We need the driving pulley for a bench grinder, 1,000 a year. The motor gives 1.26 N m at 2,800 rpm. A 5 mm round belt takes it to a spindle pulley of 40 mm pitch diameter, and the 100 mm wheel on that spindle must run at 24 to 32 m/s at its rim.

Measured from the motor's flange face:

- The shaft is 14 mm across and ends at 30 mm.
- Its key, 5 x 5 x 20 with round ends, lies from 7 to 27 mm and stands 2 mm out of the shaft.
- The motor's spigot ends at 2.5 mm.
- From 3 to 12 mm the shaft passes a bulkhead through an opening 40 mm wide, lengthened 5 mm downward so that the motor can be let down.
- The belt's middle plane is at 38.5 mm.
- Past the bulkhead, a floor lies 46 mm below the shaft, and a wall stands at 52 mm.

To tighten the belt, the motor is let down by up to 5 mm.

The wheel's speed sets the pitch diameter. With 74 mm the spindle turns 2,800 x 74/40 = 5,180 rpm, and a 100 mm wheel runs at 27.1 m/s. The rim is then 77 mm across. With the motor let down 5 mm it still clears the floor by 2.5 mm, and the belt, which stands 1 mm out of the rim, by 1.5 mm.

The shaft ends 8.5 mm short of the belt's plane. A 32 mm hub therefore reaches back into the bulkhead's opening and grips 25 mm of shaft. In the 40 mm opening it has 4 mm on each side.

The groove is a 36 degree vee. Its floor lies 1.5 mm under the belt, so the belt wedges on the flanks instead of bottoming.

At the shaft's surface the torque is 1.26 N m / 7 mm = 180 N. On 15 x 2 mm of key that is 6 MPa, which aluminium carries easily. The pulley is turned from a billet with bore and groove in one chucking, so that they run true to each other. An M5 set screw bears on the key.

The part in build123d (millimetres):

```python
"""Motor pulley, built about z. +z runs toward the motor, whose flange face lies at z = 12."""

from math import radians, sin, tan
from build123d import *

LEAD_IN = 0.5
MOTOR_SHAFT_D = 14
MOTOR_KEY = 5
MOTOR_HUB_D = 32
BELT_X = -26.5
BELT_D = 5
MOTOR_PULLEY_D = 74
BELT_FLANK, BELT_RIM, BELT_FLOOR = 18, 1.5, 4  # rim and floor of the vee, from the pitch circle
KEY_X = -5
KEYWAY_DEPTH = 2.3
MOTOR_PULLEY_X = (-32.5, -20.5, 7)
Y = Vector(0, 1, 0)
STANDING = (Align.CENTER, Align.CENTER, Align.MIN)


def turned(*profile, mode=Mode.ADD):
    """Revolves the outline (radius, z) about z."""
    with BuildSketch(Plane.XZ) as section:
        Polygon(*profile, align=None)
    revolve(section.sketch, Axis.Z, mode=mode)


def ring(outside, bore, z0, z1, edge=0.4):
    """A ring or plug with its outer edges broken."""
    r = outside / 2
    turned((bore / 2, z0), (r - edge, z0), (r, z0 + edge), (r, z1 - edge), (r - edge, z1), (bore / 2, z1))


def bore_through(d, z0, z1, lead=LEAD_IN):
    r = d / 2
    turned((0, z0), (r + lead, z0), (r, z0 + lead), (r, z1 - lead), (r + lead, z1), (0, z1), mode=Mode.SUBTRACT)


def boss(d, at, along, length, mode=Mode.ADD):
    with Locations(Plane(at, z_dir=along)):
        Cylinder(d / 2, length, align=STANDING, mode=mode)


def drill(d, at, along, depth):
    boss(d, at, along, depth, Mode.SUBTRACT)


def block(xs, ys, zs, mode=Mode.ADD):
    with Locations((min(xs), min(ys), min(zs))):
        Box(*(abs(b - a) for a, b in (xs, ys, zs)), align=Align.MIN, mode=mode)


def belt_groove(pitch_d):
    """A vee in which the round belt wedges, clear of the floor."""
    apex = pitch_d / 2 - BELT_D / 2 / sin(radians(BELT_FLANK))
    floor, rim = pitch_d / 2 - BELT_FLOOR, pitch_d / 2 + BELT_RIM
    turned(*[(r, BELT_X + side * (r - apex) * tan(radians(BELT_FLANK))) for r, side in ((floor, -1), (rim, -1), (rim, 1), (floor, 1))], mode=Mode.SUBTRACT)


front, web, back = MOTOR_PULLEY_X
with BuildPart() as pulley:
    ring(MOTOR_PULLEY_D + 2 * BELT_RIM, 0, front, web)
    ring(MOTOR_HUB_D, 0, BELT_X, back)
    bore_through(MOTOR_SHAFT_D, front, back)
    belt_groove(MOTOR_PULLEY_D)
    block((-MOTOR_KEY / 2, MOTOR_KEY / 2), (0, MOTOR_SHAFT_D / 2 + KEYWAY_DEPTH), (front, back), Mode.SUBTRACT)
    drill(5, (0, 0, KEY_X), Y, MOTOR_HUB_D / 2)

result = pulley.part
```
